The toothed pulley on a robot's 400 W elbow motor needs a removable outer cheek, because its belt can only be laid on from that end. Measured from the motor's face, the Ø14 shaft ends at 26 mm with an M5 thread in it, the pulley's teeth (40.2 mm over the tips) and its Ø14 bore end at 29 mm, and a cover begins at 31.8 mm. The cheek must guide a belt that stands 1.7 mm above the tips, and also hold the pulley against the shaft's shoulder; it turns at 4,733 rpm in a dry space, 400 a year.

Only 2.8 mm lie between pulley and cover, so guiding and clamping are done by one thin disc with its screw sunk flush. It is turned from C45 and blackened.

The disc is Ø45 and 1.5 mm thick. It stands 2.4 mm above the tooth tips, 0.7 mm higher than the belt's back, and ends at 30.5 mm, 1.3 mm short of the cover.

A spigot, 2 mm long and 0.04 mm under the Ø14 bore, centres it in the pulley. It also thickens the middle to 3.5 mm, which is enough for the head of a countersunk M5; the disc alone would be too thin. The spigot stops 1 mm short of the shaft's end, so tightening the screw presses the disc on the pulley and the pulley on its shoulder.

The part in CadQuery (millimetres):

```python
"""Large end flange."""

import math
import cadquery as cq

SLIP = 0.04
CLEAR = {2.5: 2.7, 3: 3.4, 4: 4.5, 5: 5.5, 6: 6.6, 8: 9, 10: 11, 12: 13.5}
SINK_D = {3: 6.7, 4: 9, 5: 11.2}  # ISO 10642
LEAD_IN = 0.3

# Motor
shaft = 14
end_screw = 5

# Pulley
teeth, pitch, width = 26, 5, 10
PULLEY_FLANGE = 1.5
BELT_REACH = 24  # from the motor's face to the middle of its belt

tip_d = teeth * pitch / math.pi - 1.14
flange_d = round(tip_d) + 5
top = BELT_REACH + width / 2

# The outer flange of a motor's pulley: the end screw draws it against the pulley, and that against the shoulder.
# There is a lead-in on every square outer corner.
spigot = (
    cq.Workplane("XY", origin=(0, 0, top - 2))
    .circle((shaft - SLIP) / 2)
    .extrude(2)
    .faces("<Z")
    .edges()
    .chamfer(LEAD_IN)
)
flange = (
    cq.Workplane("XY", origin=(0, 0, top))
    .circle(flange_d / 2)
    .extrude(PULLEY_FLANGE)
    .edges("%CIRCLE")
    .chamfer(LEAD_IN)
)

result = (
    flange.union(spigot)
    .faces(">Z")
    .workplane(origin=(0, 0, top + PULLEY_FLANGE))
    .cskHole(CLEAR[end_screw], SINK_D[end_screw], 90)
)
```
